This plate closes the left front opening of a pump controller and carries the mains parts.

It lies flush in a recess of 136.4 × 65.4 mm with 6 mm corners, milled to your thickness. The ledge behind is 8.7 mm wide at the sides and 3.7 mm above and below; it can be tapped. A printed film, 0.25 mm thick, will cover the front.

Places from the middle, right and up, in mm:
- Switch (−46.5, −11): opening 22.2 × 30.2; snaps behind at most 3.4 mm, film included.
- Inlet (3, −11): 32.5 × 25; M3 screws 42 apart.
- D-sub 9 (31, 22): 20 × 11.4; M3 screws 25 apart.
- Two sockets (49, 4.5) and (49, −18): 12.2 round.
- Three lamps (0, 22), (5, 22), (10, 22): 3.1 round.

Plugging the mains lead takes up to 100 N, either way. Indoors, 400 a year.

All the openings are flat cut-outs, so the plate is laser-cut from 5052-H32 sheet. At this number a punching tool would not pay.

It is 3 mm thick. With the film that makes 3.25 mm, which the switch can still grip. It also gives six turns of M3 thread, so the inlet and the D-sub screw straight into the plate without nuts behind.

The outline is 136 × 65 mm, 0.2 mm clear of the recess all round. Four countersunk M3 screws stand 5.5 mm from the side edges, over the wide part of the ledge, and 25 mm above and below the middle. Their heads lie flush under the film.

When the mains lead is pulled, the plate bends between those screws. At the inlet the moment is about 3.1 Nm, and the metal left beside the openings carries about 56 MPa, against a yield of 193.

The part in FreeCAD (millimetres):

```python
"""Mains panel."""

import FreeCAD as App
import Part
from FreeCAD import Vector

CLEAR = {3: 3.4, 4: 4.5, 6: 6.6, 10: 10.5}  # clearance holes
MAINS_PANEL, SIGNAL_PANEL = (-83, 136), (75, 152)  # middle and width
PANEL_Z = 41.5
PANEL_H = 65
PANEL_T = 3
PANEL_CORNER = 6
SWITCH_AT, SWITCH_CUT, MAINS_AT, MAINS_CUT, MAINS_PITCH = (-129.5, 30.5), (22.2, 30.2), (-80, 30.5), (32.5, 25), 42  # inlet: IEC 60320 C20
NETWORK_AT = (23, 32.5)
NETWORK_CUT = (14.8, 19.4)
DSUB9_AT, DSUB37_AT, DSUB9, DSUB37 = [(-52, 63.5), (82.5, 28)], (49.5, 63.5), 25, 63.5  # IEC 60807-3 screw pitches
SOCKET_AT, SERVICE_AT, SOCKET_D = [(-34, 46), (-34, 23.5)], (50, 27.5), 12
BUTTON_AT = [(112, 25.5), (129, 25.5)]
BUTTON_D = 10
SMALL_LAMPS, LAMPS = [(-83 + 5 * k, 63.5) for k in range(3)], [(94.5 + 10 * k, 65.5) for k in range(4)]
DSUBS = [(at, DSUB9) for at in DSUB9_AT] + [(DSUB37_AT, DSUB37)]
JACK_SCREWS = [(u + side * pitch / 2, z) for (u, z), pitch in DSUBS for side in (-1, 1)]
MAINS_SCREWS = [(MAINS_AT[0] + side * MAINS_PITCH / 2, MAINS_AT[1]) for side in (-1, 1)]
PANEL_SCREWS = [(u + side * (w / 2 - 5.5), PANEL_Z + up) for u, w in (MAINS_PANEL, SIGNAL_PANEL) for side in (-1, 1) for up in (-25, 25)]
PANEL_SLOTS = [(SWITCH_AT, SWITCH_CUT), (MAINS_AT, MAINS_CUT), (NETWORK_AT, NETWORK_CUT)] + [(at, (pitch - 5, 11.4)) for at, pitch in DSUBS]
PANEL_HOLES = [(at, d) for places, d in ((SOCKET_AT + [SERVICE_AT], SOCKET_D + 0.2), (BUTTON_AT, BUTTON_D + 0.2), (SMALL_LAMPS, 3.1), (LAMPS, 5.1)) for at in places]


def at_height(places, z):
    return [Vector(x, y, z) for x, y in places]


def countersunk(d, at):
    r, head = CLEAR[d] / 2, 1.12 * d
    depth = head - r  # 90 degree countersink
    hole = Part.makeCylinder(r, PANEL_T + 1, at - Vector(0, 0, PANEL_T + 1))
    return hole.fuse(Part.makeCone(r, head, depth, at - Vector(0, 0, depth)))


def on_this(panel, at):
    return abs(at[0] - panel[0]) < panel[1] / 2


def cut_outs(panel):
    """The openings of one panel, about its middle."""
    openings = []
    for at, size in PANEL_SLOTS + PANEL_HOLES:
        if on_this(panel, at):
            x, y = at[0] - panel[0], at[1] - PANEL_Z
            if isinstance(size, tuple):
                w, h = size
                openings.append(Part.makeBox(w, h, PANEL_T + 2, Vector(x - w / 2, y - h / 2, -1)))
            else:
                openings.append(Part.makeCylinder(size / 2, PANEL_T + 2, Vector(x, y, -1)))
    return openings


def panel_places(panel, places):
    return [(u - panel[0], z - PANEL_Z) for u, z in places if on_this(panel, (u, z))]


panel = MAINS_PANEL

plate = Part.makeBox(panel[1], PANEL_H, PANEL_T, Vector(-panel[1] / 2, -PANEL_H / 2, 0))
plate = plate.makeFillet(PANEL_CORNER, [e for e in plate.Edges if e.BoundBox.ZLength > PANEL_T / 2])

tools = cut_outs(panel)
for at in at_height(panel_places(panel, JACK_SCREWS + MAINS_SCREWS), -1):
    tools.append(Part.makeCylinder(3 / 2, PANEL_T + 2, at))
for at in at_height(panel_places(panel, PANEL_SCREWS), PANEL_T):
    tools.append(countersunk(3, at))

result = plate.cut(tools).removeSplitter()
Part.show(result)
```
